- Job: closes the gear room of a model servo, carries the shaft's upper bearing and hangs the servo in its panel. 50,000 a year.
- Datum: body centre, seam z = 0, up positive, millimetres.
- Body below: 40.8 × 20.1, with a lip 38.7 × 18.0 × 1.0 that enters here.
- Four 2 mm tapping screws rise at (±18.1, ±7.9) to z = 7.0.
- Bearing 10 × 3 at x = -10.4, underside z = 8.3, loaded with 220 N; a 6 mm shaft passes through. The arm starts at z = 13.3.
- Two bushes 3.6 × 1.8 at x = 1.05 and 10.5, undersides z = 8.3.
- Wheels inside: Ø17.5 at x = -10.4 up to z = 5.4; Ø15.4 at x = 1.05 up to z = 7.9.
- A 2 mm pin circles the shaft at radius 6.0, its top at z = 7.6. Stop it 95° either side of -x, against 163 N.
- Panel top at z = 0.3: screws on 49.5 × 10 in bushes needing 4.4 holes.
- Label 10.6 × 16.1 × 0.2 on top.
- Dust, splashes.

The panel's screws, the bearing and the travel stops all load this lid, so it is moulded in PA6-GF30 as one piece, parted under the tabs.

- Walls are about 1 mm. The roof rises over the bearing, the bushes and the higher wheel, and two stepped rings over the bearing end at z = 12.9, 0.4 mm under the arm.
- The bearing's seat is 9.96 mm, so the outer ring is pressed in. The shaft has a 6.2 mm hole.
- Two blocks hang from the roof to z = 6.0 and overlap the pin by 1.6 mm. Each is 2 mm thick with a thicker buttress near the bearing's boss, because the pin arrives with 163 N.
- Tabs 2.4 mm thick reach 54.8 mm overall, each with a sloping rib. Their 4.4 mm holes open outward through slots.
- Screw pilots are 1.7 mm and 7.7 mm deep, leaving 0.7 mm beyond the screw's tip.
- A framed pocket 0.35 mm deep keeps the label's edges below the surface.

The part in build123d (millimetres):

```python
"""Top case."""

import math
from collections import namedtuple
from build123d import *

CASE_L = 40.8
CASE_W = 20.1
CASE_R = 1.2
DRAFT = 1.0
LONG_DRAFT = 0.5
WALL = 1.1
INSIDE_R = 0.3
SCREW_X = 18.1
SCREW_Y = 7.9
SCREW_HOLE = 2.2
SCREW_PILOT = 1.7
SCREW_PILOT_DEPTH = 7.7
POST_R = 2.0
OUTPUT_X = -10.4
MIDDLE_X = OUTPUT_X + 11.45
END_X = MIDDLE_X + 9.45
TRAVEL = 95  # to the stop on each side of neutral; the controller keeps within 90
LID_WALL = 1.0
SHOULDER_Z = 8.8
SHOULDER_R = 0.7
ROOF_Z = 10.6
ROOF_D = 19.7
ROOF_W = 18.4
ROOF_R = 0.35
ROOF_BLEND = 4
BULGE_D = 12.3
BUMP_D = 4.4
BUMP_Z = 11.0
RINGS = [(13.0, 11.8), (11.0, 12.9)]  # diameter, top
EDGE_R = 0.2
FRAME_X = (1.8, 14.1)
FRAME_Z = 11.3
FRAME_RIM = (0.75, 1.05)  # along and across the case
FRAME_R = 0.5
LABEL_DEPTH = 0.35
SHAFT_HOLE = 6.2
TAB_SPAN = 54.8
TAB_W = 18.9
TAB_Z = 0.3
TAB_T = 2.4
TAB_R = 1.2
MOUNT_PITCH = (49.5, 10.0)  # standard-size servo mount
MOUNT_HOLE = 4.4
MOUNT_SLOT = 2.7
RIB_T = 1.2
RIB_H = 1.4
STOP_T = 2.0
STOP_BUTTRESS = (2.4, 3.4)  # long, thick
STOP_Z = 6.0
BOSS_WALL = 1.0
END_PLAY = 0.3
WHEEL_1_Z = -1.4
PINION_1_L = 3.1
PINION_3_Z = WHEEL_1_Z + PINION_1_L
PINION_3_L = 6.3
STACK_TOP = PINION_3_Z + PINION_3_L
BREAK = 0.1
LEAD_IN = 0.3
BUSH_D = 3.6
BUSH_L = 1.8
BUSH_SEAT = BUSH_D - 0.04  # the bush's knurl is drawn plain, at its mean diameter; its crests bite 0.1 deeper
Bearing = namedtuple("Bearing", "bore outside width ring")
BEARING = Bearing(6, 10, 3, 0.55)
UPPER_BEARING_Z = 8.3
RING_TIGHT = 0.04  # each bearing is pressed into its moulding by the outer ring
STOP_PIN_D = 2.0
BOTTOM = (Align.CENTER, Align.CENTER, Align.MIN)
SCREWS = [(sx * SCREW_X, sy * SCREW_Y) for sx in (-1, 1) for sy in (-1, 1)]


def level(z):
    return Plane.XY.offset(z)


def turned(points):
    """The half section of a round piece, from (diameter, height) points."""
    with BuildSketch(Plane.XZ, mode=Mode.PRIVATE) as section:
        Polygon(*[(d / 2, z) for d, z in points], align=None)
    return section.sketch


def room(length, width, post_r, z):
    """The inside of a case part at height z, between its four screw posts."""
    with BuildSketch(level(z), mode=Mode.PRIVATE) as outline:
        Rectangle(length, width)
        with GridLocations(2 * (SCREW_X + post_r), 2 * (SCREW_Y + post_r), 2, 2):
            RectangleRounded(4 * post_r, 4 * post_r, post_r, mode=Mode.SUBTRACT)
    return outline.sketch


def roof_outline(inset, z):
    """The raised part of the top case: round over the output, straight to the end of the label frame."""
    with BuildSketch(level(z), mode=Mode.PRIVATE) as outline:
        with Locations((OUTPUT_X, 0)):
            Circle(ROOF_D / 2 - inset)
            Rectangle(FRAME_X[1] - LID_WALL - OUTPUT_X, ROOF_W - 2 * inset, align=(Align.MIN, Align.CENTER))
        fillet([v for v in vertices() if OUTPUT_X < v.X < MIDDLE_X and abs(v.Y) > ROOF_W / 4], ROOF_BLEND + inset)
    return outline.sketch


def drafted(outline, height, angle=DRAFT, radius=0):
    """An outline extruded up or down, its sides leaning in by the draft (out, if that is negative), its far edges rounded."""
    base = Plane((0, 0, outline.bounding_box().center().Z), z_dir=(0, 0, math.copysign(1, height)))
    prisms = []
    for region in outline.faces():
        with BuildPart(mode=Mode.PRIVATE) as prism:
            extrude(region, abs(height), dir=base.z_dir)
            draft(faces().filter_by(Plane.XY, reverse=True), base, angle)
            if radius:
                fillet(faces().sort_by(Axis(base.origin, base.z_dir))[-1].edges(), radius)
        prisms.append(prism.part)
    return prisms


def top_edges(builder):
    return builder.faces().sort_by(Axis.Z)[-1].edges()


def bearing_seat(relief_h, hole, depth):
    """The room of a bearing in a moulding, from its mouth at z = 0: lead-in, seat, relief for the inner ring, and a hole through the floor."""
    seat, floor = BEARING.outside - RING_TIGHT, BEARING.width + relief_h
    relief = seat - 2 * BEARING.ring
    with BuildPart(mode=Mode.PRIVATE) as bore:
        revolve(turned([(0, 0), (seat + 2 * LEAD_IN, 0), (seat, LEAD_IN), (seat, BEARING.width), (relief, BEARING.width), (relief, floor), (hole, floor), (hole, depth), (0, depth)]))
    return bore.part


LABEL = (FRAME_X[1] - FRAME_X[0] - 2 * FRAME_RIM[0], ROOF_W - 2 * FRAME_RIM[1])
LABEL_X = sum(FRAME_X) / 2
LID_BOSS_Z = STACK_TOP + END_PLAY

shoulder_ceiling, roof_ceiling = SHOULDER_Z - WALL, ROOF_Z - WALL
with BuildPart() as case:
    with BuildSketch():
        RectangleRounded(CASE_L, CASE_W, CASE_R)
    extrude(amount=SHOULDER_Z, taper=DRAFT)
    fillet(top_edges(case), SHOULDER_R)

    with BuildPart() as roof:
        add(drafted(roof_outline(0, shoulder_ceiling), ROOF_Z - shoulder_ceiling))
        fillet(top_edges(roof), ROOF_R)
    with BuildPart() as bulge:
        with BuildSketch(level(shoulder_ceiling)), Locations((END_X, 0)):
            Circle(BULGE_D / 2)
        extrude(amount=ROOF_Z - shoulder_ceiling, taper=DRAFT)
        fillet(top_edges(bulge), EDGE_R)
    with BuildPart() as bump:
        with BuildSketch(level(roof_ceiling)), Locations((MIDDLE_X, 0)):
            Circle(BUMP_D / 2)
        extrude(amount=BUMP_Z - roof_ceiling, taper=DRAFT)
        fillet(top_edges(bump), EDGE_R)
    with BuildPart() as frame:
        with BuildSketch(level(shoulder_ceiling)), Locations((LABEL_X, 0)):
            RectangleRounded(FRAME_X[1] - FRAME_X[0], ROOF_W, FRAME_R)
        extrude(amount=FRAME_Z - shoulder_ceiling, taper=DRAFT)
        fillet(top_edges(frame), ROOF_R)
    with BuildSketch(level(FRAME_Z)), Locations((LABEL_X, 0)):
        RectangleRounded(*LABEL, EDGE_R)
    extrude(amount=-LABEL_DEPTH, mode=Mode.SUBTRACT)
    for diameter, top in RINGS:
        with BuildSketch(level(ROOF_Z)), Locations((OUTPUT_X, 0)):
            Circle(diameter / 2)
        extrude(amount=top - ROOF_Z, taper=DRAFT)
        fillet(top_edges(case), BREAK)

    with BuildPart() as tabs:
        with BuildSketch(level(TAB_Z), mode=Mode.PRIVATE) as plan:
            RectangleRounded(TAB_SPAN, TAB_W, TAB_R)
            with GridLocations(*MOUNT_PITCH, 2, 2):
                Circle(MOUNT_HOLE / 2, mode=Mode.SUBTRACT)
            with GridLocations(TAB_SPAN, MOUNT_PITCH[1], 2, 2):
                Rectangle(TAB_SPAN - MOUNT_PITCH[0], MOUNT_SLOT, mode=Mode.SUBTRACT)
            fillet([v for v in vertices() if abs(v.X) > TAB_SPAN / 2 - EDGE_R and abs(v.Y) < TAB_W / 2 - TAB_R - EDGE_R], ROOF_R)
        add(drafted(plan.sketch, TAB_T))
        fillet(top_edges(tabs), EDGE_R)
        with BuildSketch(Plane.XZ):
            with BuildLine():
                tab_top, rib_end = TAB_Z + TAB_T, TAB_SPAN / 2 - ROOF_R
                rib_root = CASE_L / 2 - EDGE_R
                Polyline((-rib_end, tab_top), (-rib_root, tab_top + RIB_H), (rib_root, tab_top + RIB_H), (rib_end, tab_top), close=True)
            make_face()
        extrude(amount=RIB_T / 2, both=True)

    with BuildPart(mode=Mode.SUBTRACT):  # the gear room
        add(drafted(room(CASE_L - 2 * LID_WALL, CASE_W - 2 * LID_WALL, POST_R, 0), shoulder_ceiling, radius=INSIDE_R))
        add(drafted(roof_outline(WALL, shoulder_ceiling), roof_ceiling - shoulder_ceiling, radius=INSIDE_R))
        with BuildSketch(level(shoulder_ceiling)), Locations((END_X, 0)):
            Circle(BULGE_D / 2 - WALL)
        extrude(amount=roof_ceiling - shoulder_ceiling, taper=DRAFT)
        with BuildSketch(level(LID_BOSS_Z)):
            with Locations((OUTPUT_X, 0)):
                Circle(BEARING.outside / 2 + BOSS_WALL)
                with Locations(*[Location((0, 0), side * (180 - TRAVEL)) for side in (-1, 1)]), Locations((BEARING.outside / 2 + EDGE_R, 0)):
                    Rectangle(*STOP_BUTTRESS, align=(Align.MIN, Align.CENTER))  # a pad over each stop
            with Locations((MIDDLE_X, 0), (END_X, 0)):
                Circle(BUSH_D / 2 + BOSS_WALL)
        extrude(amount=roof_ceiling - LID_BOSS_Z, mode=Mode.SUBTRACT)
        with BuildSketch(level(STOP_Z), mode=Mode.PRIVATE) as stops:  # the stop pin meets these two blocks
            for side in (-1, 1):
                with Locations(Location((OUTPUT_X, 0), side * (180 - TRAVEL))), Locations((BEARING.outside / 2 + EDGE_R, -side * STOP_PIN_D / 2)):
                    for size in ((CASE_W / 4, STOP_T), STOP_BUTTRESS):
                        Rectangle(*size, align=(Align.MIN, Align.MAX if side > 0 else Align.MIN))
        add(drafted(stops.sketch, roof_ceiling - STOP_Z, -LONG_DRAFT), mode=Mode.SUBTRACT)

    with Locations((OUTPUT_X, 0, UPPER_BEARING_Z)):  # the upper bearing's seat
        add(bearing_seat(EDGE_R, SHAFT_HOLE, RINGS[-1][1] - UPPER_BEARING_Z), mode=Mode.SUBTRACT)
    with Locations((MIDDLE_X, 0, LID_BOSS_Z), (END_X, 0, LID_BOSS_Z)):  # seats of the pin bushes
        Cylinder(BUSH_SEAT / 2, BUSH_L, align=BOTTOM, mode=Mode.SUBTRACT)
        Cone(BUSH_SEAT / 2 + LEAD_IN, BUSH_SEAT / 2, LEAD_IN, align=BOTTOM, mode=Mode.SUBTRACT)
    with BuildSketch(), Locations(*SCREWS):  # the case screws form their threads here
        Circle(SCREW_PILOT / 2)
    extrude(amount=SCREW_PILOT_DEPTH, taper=LONG_DRAFT, mode=Mode.SUBTRACT)
    with Locations(*SCREWS):
        Cone(SCREW_HOLE / 2, SCREW_PILOT / 2 - BREAK, 3 * LEAD_IN, align=BOTTOM, mode=Mode.SUBTRACT)

result = case.part
```
